- Holds the sprung end of a field robot's emergency-stop cord under the rear cross beam, and helps to carry a light bar.
- Datum: middle of the beam's underside; x forward, z up. The underside is flat from x −32 to 32 mm.
- The cord's tensioner has an M8 stud that lies parallel to the beam at x 0, z −80. Its body is 22 mm in diameter.
- The bar is 25 mm square, parallel to the beam, with its centre at x 50, z −85. Two other hangers also hold it.
- The cord pulls along the beam with 70 N all the time, and 300 N when someone leans on it.
- Outdoors, with rain, fertiliser and hosing.
- 150 needed a year.

A flat plate across the beam can hold both the stud and the bar, so nothing needs folding. I laser-cut it from 3 mm 304, which needs no coating against fertiliser, and weld it to both neighbours.

Its top edge gives 45 mm of weld on the beam's flat. Its front edge stands 32 mm high against the 25 mm bar. A 9 mm hole takes the M8 stud.

The cord pulls square to the plate, its weak direction. The bar ties it to the two other hangers, so each takes about 100 N. Over the 72 mm between beam and bar the plate bends at both ends: 100 N × 36 mm = 3.6 N m. On a section of 45 × 3 mm that is 53 MPa. The weld to the bar is worse off: the other hangers' 200 N reaches it from the stud across 37.5 mm, which makes up to 7.5 N m. The bar's round corners leave 19 mm of flat to weld on, and on 19 × 3 mm that is up to 263 MPa, over the 210 MPa at which 304 yields. So as drawn the plate may bend for good at the bar when someone leans on the cord. It must become 4 mm thick, which brings this down to 148 MPa.

CAD program (CadQuery, mm):

```python
"""Cord anchor. The middle of the beam's underside lies at x 470, z 675 here; y 0 is the middle of the plate's thickness."""

import cadquery as cq

REAR_X = 470
REAR_Z = 725
REAR_H = 100
REAR_BOTTOM = REAR_Z - REAR_H / 2
CORD_BAR_X = 520
CORD_BAR_Z = 590

hole = 9

x, z = CORD_BAR_X - 12.5, REAR_BOTTOM

part = (
    cq.Workplane("XZ")
    .polyline([
        (REAR_X - 25, z),
        (REAR_X - 25, CORD_BAR_Z - 18),
        (x, CORD_BAR_Z - 18),
        (x, CORD_BAR_Z + 14),
        (REAR_X + 20, CORD_BAR_Z + 35),
        (REAR_X + 20, z),
    ])
    .close()
    .extrude(1.5, both=True)
)

for corner_x, corner_z, radius in [
    (REAR_X - 25, CORD_BAR_Z - 18, 10),
    (x, CORD_BAR_Z - 18, 5),
    (REAR_X + 20, CORD_BAR_Z + 35, 10),
]:
    part = part.edges(cq.selectors.NearestToPointSelector((corner_x, 0, corner_z))).fillet(radius)

part = part.faces("<Y").workplane(origin=(REAR_X, 0, CORD_BAR_Z + 5)).hole(hole)

result = part
```
